- Holds the stator of a frameless motor in line with a reducer, in a robot's elbow.
- Datum: the back of a 10 mm carrier plate; depths in mm from there.
- Reducer: its 74 mm round body comes through the plate to depth 15.5. Twelve M3 screws on an 84 mm circle stand 7 out of the plate.
- Stator: 70 mm across, iron from 22.5 to 32.5, to be glued; windings, up to 65.6 mm across, go 5 further at each end. The air gap to the rotor is 0.6.
- Brake plate: 80 mm across, at depth 41. Four M3 screws at 37 mm radius, at 30, 150, 210 and 330° from one of the reducer's screws, enter 5 deep.
- Torque: 0.75 N m from the motor, 1 N m from the brake. The twelve screws also clamp the reducer to the plate, with their threads in this part, against up to 60 N m from the arm.
- Bracket walls 48 mm from the axis.
- One a year.

With an air gap of 0.6 mm, the stator must be true to the reducer. So the can centres directly on the reducer's body, and that bore and the stator's seat are both turned from the same end in one chucking: 74.04 mm down to depth 16, then 70.05 mm.

The stator rests on a shoulder at 32.5. Beyond it the bore is 67.8 mm, about 1 mm clear of the windings all round, and it runs on to the brake plate's face at 41.

The flange is 95 mm across, which just passes between the bracket's walls, and 8 mm thick, so the 7 mm of screw finds thread all the way. The body is 80 mm outside. That leaves 6.1 mm of wall at the far end, enough for four M3 threads.

The 1 N m of the brake is hardly a load, but the flange's threads also hold the screws that clamp the reducer against 60 N m. Tightened to 1.2 N m, each M3 screw pulls about 2 kN; twelve of them at 42 mm radius, with a friction of 0.15, hold about 150 N m. Over 7 mm of thread, with only half of its cylinder counted (33 mm²), 2 kN makes 61 MPa of shear, and 6061-T6 bears about 200. I choose 6061-T6 because it holds these threads, carries the windings' heat to the bracket and is light on a moving arm.

The part in CadQuery (millimetres):

```python
"""Small motor can. z = 0 is the front of the carrier plate; its back, from which the depths count, is z = -10, and depth runs toward -z."""

import math
import cadquery as cq

CARRIER_T = 10
CAN_FLANGE_T = 8
FLANGE_D, PCD, SCREW = 95, 84, 3
BODY, DEPTH = 74, 25.5
STATOR, STACK = 70, 10
CAN_D, CAN_END, CAN_SCREW_R = 80, 51, 37
PITCH = {3: 0.5}
CHAMFER = 0.5


def polar(r, degrees):
    return r * math.cos(math.radians(degrees)), r * math.sin(math.radians(degrees))


def level(z):
    return cq.Workplane("XY", origin=(0, 0, z))


stack_top = -DEPTH - 7
can_screws = [polar(CAN_SCREW_R, a) for a in (30, 150, 210, 330)]

flange, shoulder, end = -CARRIER_T - CAN_FLANGE_T, stack_top - STACK, -CAN_END
pilot, seat, winding = BODY / 2 + 0.02, STATOR / 2 + 0.025, STATOR / 2 - 1.1
rim, wall, step = FLANGE_D / 2, CAN_D / 2, -DEPTH - 0.5

# Half section (radius, z), with its chamfers
profile = [
    (pilot, -CARRIER_T - CHAMFER),
    (pilot + CHAMFER, -CARRIER_T),
    (rim - CHAMFER, -CARRIER_T),
    (rim, -CARRIER_T - CHAMFER),
    (rim, flange + CHAMFER),
    (rim - CHAMFER, flange),
    (wall, flange),
    (wall, end + CHAMFER),
    (wall - CHAMFER, end),
    (winding, end),
    (winding, shoulder),
    (seat, shoulder),
    (seat, step - CHAMFER),
    (seat + CHAMFER, step),
    (pilot, step),
]
can = cq.Workplane("XZ").polyline(profile).close().revolve(360, (0, 0, 0), (0, 1, 0))

# Flange screws
can = (
    can.copyWorkplane(level(-CARRIER_T))
    .polarArray(PCD / 2, 0, 360, 12)
    .circle(SCREW / 2)
    .cutBlind(-CAN_FLANGE_T)
)

# Blind M3 threads, drilled three pitches deeper
can = (
    can.copyWorkplane(level(end))
    .pushPoints(can_screws)
    .circle(3 / 2)
    .cutBlind(6)
    .copyWorkplane(level(end))
    .pushPoints(can_screws)
    .circle((3 - PITCH[3]) / 2)
    .cutBlind(6 + 3 * PITCH[3])
)

result = can
```
